- Takes the wear where a parked wheelbarrow's leg stands on concrete, so that the thin leg tube is not ground through.
- Datum: the underside of the leg tube at the foot's middle. The tube is 26.9 mm in diameter and slopes down to the rear at about 17°.
- The tube's lowest point is about 33 mm further back along it and 5 mm lower than the datum. An 8 mm drain hole there must stay open.
- The ground lies about 11 mm below the datum.
- Load: 720 N, with scraping each time the barrow is set down.
- Wet muck and grit.
- 8,000 a year, two for each barrow.

The drain limits the length. A 32 mm pad ends 16 mm behind its middle, about 13 mm short of the hole's edge.

Because the tube slopes, the pad's rear lower edge meets the ground first. With 6.35 mm of thickness that edge holds the tube's lowest point between 5 and 6 mm off the ground, and this is the depth that can wear away.

A piece of S235 flat bar, 12.7 x 6.35 mm, needs only sawing square and tumbling. It is narrower than the tube, so a weld can run along both long edges, where the gap to the round wall is 1.6 mm, growing at the rear end to about 2.4 mm on the inner edge and 3 mm on the outer, as the tube starts to curve up and inward. It is galvanised together with the leg. The zinc will soon scrape off the sole, and then the thickness of the steel does the work.

The model, in CadQuery:

```python
"""Foot. The origin is the brief's datum; x runs back along the tube and z points down, away from it."""

import cadquery as cq

FOOT_L = 32
FOOT_W = 12.7
FOOT_T = 6.35

result = cq.Workplane("XY").box(FOOT_L, FOOT_W, FOOT_T, centered=(True, True, False))
```
